It closes a desk toy's gearbox and carries the toy's swinging head. Datum: middle of the soles; y back, z up; mm.

- Gearbox rim: z 16.9, x −14.4 to 12.9, y −12 to 11.6; 1.7 screws at (10.3, −10.2), (−6.6, 9.8).
- Shaft at (0, −3.1): 2.5 thick, 2 below z 21.6; a 4 mm washer turns there.
- 1 mm axles at (−9.2, 0.6), (−7.7, −5.2), ending at z 17.2; gear tops z 13.6, 16.4.
- Motor top z 14.5, y 5.4; switch top z 10.5 at (8.9, −6.6). Hold both down.
- Head: 3.1 bores, 2.7–4.85 and 10.15–12.8 behind (0, −3.1, 37.5), on an axis rising 20° forward. Swing ±18°; just beyond, stop its rim at x ±6.4, z 19.7.
- Body bosses: 3.4, x ±15.2, z 20.6, clamping y 3.6–4.8.
- Circuit board: face y 13, 1.4 screws at x ±9.9, z 22.4.
- Wires to the board, 0.5 thick: four leave the gearbox by a 3 mm notch in its back rim at x −3.1, from y 10.4; four come down from the head behind the shaft.
- Push on head: 20 N at z 55. The body catches the head too: a 2.8 pin in a 3.5 hole at its nape, z 30.8, and a collar 0.55 clear of it.
- 50,000 yearly.

Shaft and head must stay true to each other, so one moulding carries both. I choose PA6, which is tough and can serve as the bearing for a slow steel shaft.

From a 1 mm plate rises a hollow tower, 7 mm thick at its foot and 4.9 mm at the top, z 32.7. Its upper 2.2 mm is bored 2.56 mm for the shaft; below that it is wider, with room for the washer. A 2.3 mm web behind the tower carries a slanted barrel with a 3 mm pin at each end, and the head's bores turn on these with 0.1 mm of play. Two slides form this hinge; the third forms the room under it and the lugs for the board.

A wall 1.5 mm thick across the tower's foot ends at x ±6.4 and stops the head's rim. Ears at the sides have half-round seats for the body's bosses. Underneath, blind bores take the axles, a rib holds the motor down and a post the switch. A notch in the back edge lets the gearbox's wires out, and a finger 0.4 mm above the plate holds the head's wires.

CAD program (CadQuery, mm):

```python
"""Neck cover. Lid of the gear case, with the tower that carries the shaft's upper bearing and the head's hinge."""

from math import acos, atan2, cos, degrees, hypot, radians, sin, tan
import cadquery as cq

RIB = 1.0
DRAFT = 0.7  # degrees
LIP_PLAY = 0.05
RUN_PLAY = 0.1
END_PLAY = 0.15
SHAFT_PLAY = 0.06
BOARD_PILOT_D = 1.1
BOARD_BOSS_D = 2.8
BOSS_D, PASS_D = 3.4, 1.9
EAR_THICK = 1.2
SEAT_WIDE = 5.4
SEAT_DEEP = 1
BODY_SCREW_X, BODY_SCREW_Z, BODY_EAR_Y = 15.2, 20.6, 3.6
PIVOT_Y, PIVOT_Z = -3.1, 37.5
LEAN_STOP_X, LEAN_STOP_Z, LEAN_STOP_THICK = 6.4, 20.2, 1.5  # the head's rim meets these just past its swing
MODULE = 0.3
OUTPUT_MODULE = 0.4
WORM_PITCH_D = 3.6
WHEEL_TEETH = 20
NECK_PINION_TEETH = 8
NECK_GEAR_TEETH = 32
GEAR_WIDE = 1.5
AXLE_D = 1
AXLE_LONG = 10
AXLE_BOSS_D = 2.8
WORM_CENTRES = (WORM_PITCH_D + MODULE * WHEEL_TEETH) / 2
NECK_CAM_R = 1.8
CAM_CLEAR = 0.15
SWITCH_HIGH = 3
BLADE_OFFSET = 0.5
HUMP_R = 1
HUMP_X = 8.9
SWITCH_STANDOFF = CAM_CLEAR + HUMP_R + BLADE_OFFSET  # from a cam's heel to its switch's middle


def polar(centre, radius, angle):
    return centre[0] + radius * cos(radians(angle)), centre[1] + radius * sin(radians(angle))


def bearing(start, end):
    return degrees(atan2(end[1] - start[1], end[0] - start[0]))


CASE_X, CASE_Y, CASE_Z, CASE_CORNERS = (-14.4, 12.9), (-12, 11.6), (5.4, 16.9), (6.5, 3)
CASE_WALL = 1.1
CASE_SCREWS = [(10.3, -10.2), (-6.6, 9.8)]
CASE_FLOOR_Z, COVER_TOP_Z = CASE_Z[0] + CASE_WALL, CASE_Z[1] + RIB
NECK_MOTOR_LONG = 15
NECK_MOTOR_FLATS = 8
NECK_MOTOR_X, NECK_MOTOR_Y, NECK_MOTOR_Z = -4.7, 5.4, CASE_FLOOR_Z + NECK_MOTOR_FLATS / 2
SHAFT_AT, WHEEL_AT = (0, PIVOT_Y), (-9.2, NECK_MOTOR_Y - WORM_CENTRES)
FIRST_CENTRES, LAST_CENTRES = (m * (NECK_PINION_TEETH + NECK_GEAR_TEETH) / 2 for m in (MODULE, OUTPUT_MODULE))
TRAIN_SPAN = hypot(SHAFT_AT[0] - WHEEL_AT[0], SHAFT_AT[1] - WHEEL_AT[1])
MIDDLE_AT = polar(WHEEL_AT, FIRST_CENTRES, bearing(WHEEL_AT, SHAFT_AT) - degrees(acos((FIRST_CENTRES**2 + TRAIN_SPAN**2 - LAST_CENTRES**2) / (2 * FIRST_CENTRES * TRAIN_SPAN))))
OUTPUT_Z = 14.8
WHEEL_TOP_Z, MIDDLE_TOP_Z, AXLE_FOOT_Z = 13.6, 16.4, 7.2
CLUTCH_FITTED = 5
WASHER_D = 4
WASHER_THICK = 0.3
WASHER_Z = OUTPUT_Z + GEAR_WIDE + CLUTCH_FITTED
SHAFT_D = 2.5
STEM_TOP_Z = WASHER_Z + WASHER_THICK
TOWER_D, TOWER_TOP_Z, TOWER_BORE_LONG = (7, 4.9), PIVOT_Z - 4.8, 2.2
NECK_SWITCH_AT = (HUMP_X, PIVOT_Y - NECK_CAM_R - SWITCH_STANDOFF)
NECK_SWITCH_Z, SWITCH_POST_D = 7.5, 2
WIRE_D = 0.5
WIRE_SQUEEZE = 0.1
WIRE_NOTCH_X, WIRE_NOTCH_WIDE, WIRE_NOTCH_Y, WIRE_NOTCH_Z = -3.1, 3, 10.4, 14.8  # the neck's wires lie in it before the cover goes on
FINGER_X, FINGER_Y, FINGER_THICK = (2.5, 6.1), (7.4, 8.8), 0.7  # the head's wires are tucked under it
HINGE_RISE = 20
HINGE_AXIS = (0, -cos(radians(HINGE_RISE)), sin(radians(HINGE_RISE)))
TRUNNION_D, TRUNNION_SPAN = 3, (2.7, 12.8)
LUG_D, LUG_SPAN, WEB_THICK, WEB_FOOT = 4.4, (5, 10), 2.3, 12.5
BOARD_Y = 13
BOARD_SCREW_X = 9.9
BOARD_SCREW_Z = 22.4
BOARD_LUG_Y = 9.6


def stud(start, way, d, long, taper=DRAFT):
    """A round boss or hole of diameter d at start. It narrows along way; with a negative taper it widens."""
    start, way = cq.Vector(*start), cq.Vector(*way)
    if taper:
        return cq.Solid.makeCone(d / 2, d / 2 - long * tan(radians(taper)), long, start, way)
    return cq.Solid.makeCylinder(d / 2, long, start, way)


def block(x, y, start, end, taper=DRAFT):
    """A rectangular block drawn along Z from start to end, where it is narrower by its draft."""
    wide, deep, long = x[1] - x[0], y[1] - y[0], abs(end - start)
    inset = long * tan(radians(taper))
    plane = cq.Plane(origin=(sum(x) / 2, sum(y) / 2, start), xDir=(1, 0, 0), normal=(0, -1 if end > start else 1, 0))
    return cq.Workplane(plane).wedge(wide, long, deep, inset, inset, wide - inset, deep - inset, centered=(True, False, True))


def about(middle, size):
    return middle - size / 2, middle + size / 2


def lead_in(mouth, way, d, size=0.2):
    """A chamfer at the mouth of a hole."""
    return stud(mouth, way, d + 2 * size, size * 1.5, 45)


def on_hinge(back, up=0):
    """The point (y, z) that lies so far back along the head's hinge, and so far above it."""
    return polar(polar((0, 0), back, -HINGE_RISE), up, 90 - HINGE_RISE)


HINGE_BACK = tuple(-v for v in HINGE_AXIS)

FINGER_Z = COVER_TOP_Z + WIRE_D - WIRE_SQUEEZE  # its underside


def from_pivot(y, z):
    return PIVOT_Y + y, PIVOT_Z + z


ear_y, room_z = (BODY_EAR_Y, BODY_EAR_Y + EAR_THICK), STEM_TOP_Z + END_PLAY

cover = (
    block(CASE_X, CASE_Y, CASE_Z[1], COVER_TOP_Z, 0)
    .edges("|Z and <X").fillet(CASE_CORNERS[0])
    .edges("|Z and >X").fillet(CASE_CORNERS[1])
)

for side in (-1, 1):
    ear_x, lug_x = about(side * BODY_SCREW_X, SEAT_WIDE), side * BOARD_SCREW_X
    foot_x = sorted((side * (CASE_X[1] - 1), side * (BODY_SCREW_X + SEAT_WIDE / 2)))
    stay = [(BOARD_LUG_Y - 3, COVER_TOP_Z), (BOARD_LUG_Y + 1.2, COVER_TOP_Z), (BOARD_Y, BOARD_SCREW_Z - RIB), (BOARD_LUG_Y, BOARD_SCREW_Z - RIB)]
    board_screw = (lug_x, BOARD_Y, BOARD_SCREW_Z)
    slot = (
        cq.Workplane("XZ")
        .center(side * BODY_SCREW_X, BODY_SCREW_Z + 2)
        .slot2D(4 + PASS_D, PASS_D, 90)
        .extrude(-2 * ear_y[1])
    )
    cover = (
        cover
        .union(block(foot_x, (ear_y[0] - 3, ear_y[1]), CASE_Z[1], COVER_TOP_Z, 0))
        .union(block(ear_x, ear_y, COVER_TOP_Z, BODY_SCREW_Z + 0.7, 0))
        .union(block(ear_x, (ear_y[0] - SEAT_DEEP, ear_y[0]), COVER_TOP_Z, BODY_SCREW_Z, 0))
        .cut(stud((side * BODY_SCREW_X, ear_y[0], BODY_SCREW_Z), (0, -1, 0), BOSS_D + RUN_PLAY, SEAT_DEEP, 0))
        .union(cq.Workplane("YZ", origin=(lug_x, 0, 0)).polyline(stay).close().extrude(EAR_THICK / 2, both=True))
        .union(stud(board_screw, (0, -1, 0), BOARD_BOSS_D, BOARD_Y - BOARD_LUG_Y, -DRAFT))
        .cut(stud(board_screw, (0, -1, 0), BOARD_PILOT_D, BOARD_Y - BOARD_LUG_Y, 0))
        .cut(slot)
    )

tower = (
    cq.Workplane("XZ", origin=(0, PIVOT_Y, 0))
    .polyline([(0, COVER_TOP_Z), (TOWER_D[0] / 2, COVER_TOP_Z), (TOWER_D[1] / 2, TOWER_TOP_Z), (0, TOWER_TOP_Z)])
    .close()
    .revolve(360, (0, 0), (0, 1))
)
cover = (
    cover.union(tower)
    .edges(cq.selectors.NearestToPointSelector((*SHAFT_AT, COVER_TOP_Z)))
    .fillet(RIB / 2)
)

web = [on_hinge(LUG_SPAN[0]), on_hinge(LUG_SPAN[0], -3.4), (1.8, TOWER_TOP_Z - PIVOT_Z - 0.2), (2.4, -WEB_FOOT), on_hinge(LUG_SPAN[1], -3), on_hinge(LUG_SPAN[1])]
cover = (
    cover
    .union(cq.Workplane("YZ").polyline([from_pivot(*p) for p in web]).close().extrude(WEB_THICK / 2, both=True))
    .union(stud((0, *from_pivot(*on_hinge(LUG_SPAN[0]))), HINGE_BACK, LUG_D, LUG_SPAN[1] - LUG_SPAN[0], 0))
    .union(stud((0, *from_pivot(*on_hinge(TRUNNION_SPAN[0]))), HINGE_BACK, TRUNNION_D, TRUNNION_SPAN[1] - TRUNNION_SPAN[0], 0))
)

for at, d, top in ((WHEEL_AT, AXLE_BOSS_D, WHEEL_TOP_Z), (MIDDLE_AT, AXLE_BOSS_D - 0.4, MIDDLE_TOP_Z)):
    cover = (
        cover
        .union(stud((*at, CASE_Z[1]), (0, 0, -1), d, CASE_Z[1] - top - END_PLAY))
        .cut(stud((*at, AXLE_FOOT_Z), (0, 0, 1), AXLE_D + RUN_PLAY / 2, AXLE_LONG + RUN_PLAY, 0))
        .cut(lead_in((*at, top + END_PLAY), (0, 0, 1), AXLE_D + RUN_PLAY / 2, 0.15))
    )

# holds the motor down
cover = cover.union(block((NECK_MOTOR_X + 2, NECK_MOTOR_X + NECK_MOTOR_LONG - 4), about(NECK_MOTOR_Y + 0.6, EAR_THICK), CASE_Z[1], NECK_MOTOR_Z + NECK_MOTOR_FLATS / 2))
# keeps the switch on its key
cover = cover.union(stud((*NECK_SWITCH_AT, CASE_Z[1]), (0, 0, -1), SWITCH_POST_D, CASE_Z[1] - NECK_SWITCH_Z - SWITCH_HIGH - LIP_PLAY))
cover = cover.union(block(about(0, 2 * LEAN_STOP_X), about(PIVOT_Y, LEAN_STOP_THICK), COVER_TOP_Z, LEAN_STOP_Z))

cover = (
    cover
    .cut(stud((*SHAFT_AT, room_z), (0, 0, -1), WASHER_D + 0.3, room_z - CASE_Z[1], -2 * DRAFT))
    .cut(stud((*SHAFT_AT, room_z), (0, 0, 1), SHAFT_D + 0.5, TOWER_TOP_Z - TOWER_BORE_LONG - room_z))
    .cut(stud((*SHAFT_AT, TOWER_TOP_Z), (0, 0, -1), SHAFT_D + SHAFT_PLAY, TOWER_BORE_LONG, 0))
    .cut(lead_in((*SHAFT_AT, TOWER_TOP_Z), (0, 0, -1), SHAFT_D + SHAFT_PLAY))
)
for at in CASE_SCREWS:
    cover = cover.cut(stud((*at, COVER_TOP_Z), (0, 0, -1), PASS_D, RIB, 0))
cover = cover.cut(block(about(WIRE_NOTCH_X, WIRE_NOTCH_WIDE), (WIRE_NOTCH_Y, BOARD_Y), WIRE_NOTCH_Z, COVER_TOP_Z, -DRAFT))

(tip_x, root_x), top_z = FINGER_X, FINGER_Z + FINGER_THICK
finger = [(tip_x, top_z), (tip_x, FINGER_Z + 0.2), (tip_x + 0.6, FINGER_Z - 0.25), (tip_x + 0.9, FINGER_Z - 0.25), (tip_x + 0.9, FINGER_Z), (root_x, FINGER_Z), (root_x, COVER_TOP_Z), (root_x + RIB, COVER_TOP_Z), (root_x + RIB, top_z)]
cover = (
    cover
    .cut(block(FINGER_X, about(sum(FINGER_Y) / 2, FINGER_Y[1] - FINGER_Y[0] + 0.4), CASE_Z[1], COVER_TOP_Z, 0))
    .union(cq.Workplane("XZ", origin=(0, FINGER_Y[1], 0)).polyline(finger).close().extrude(FINGER_Y[1] - FINGER_Y[0]))
)

result = cover
```
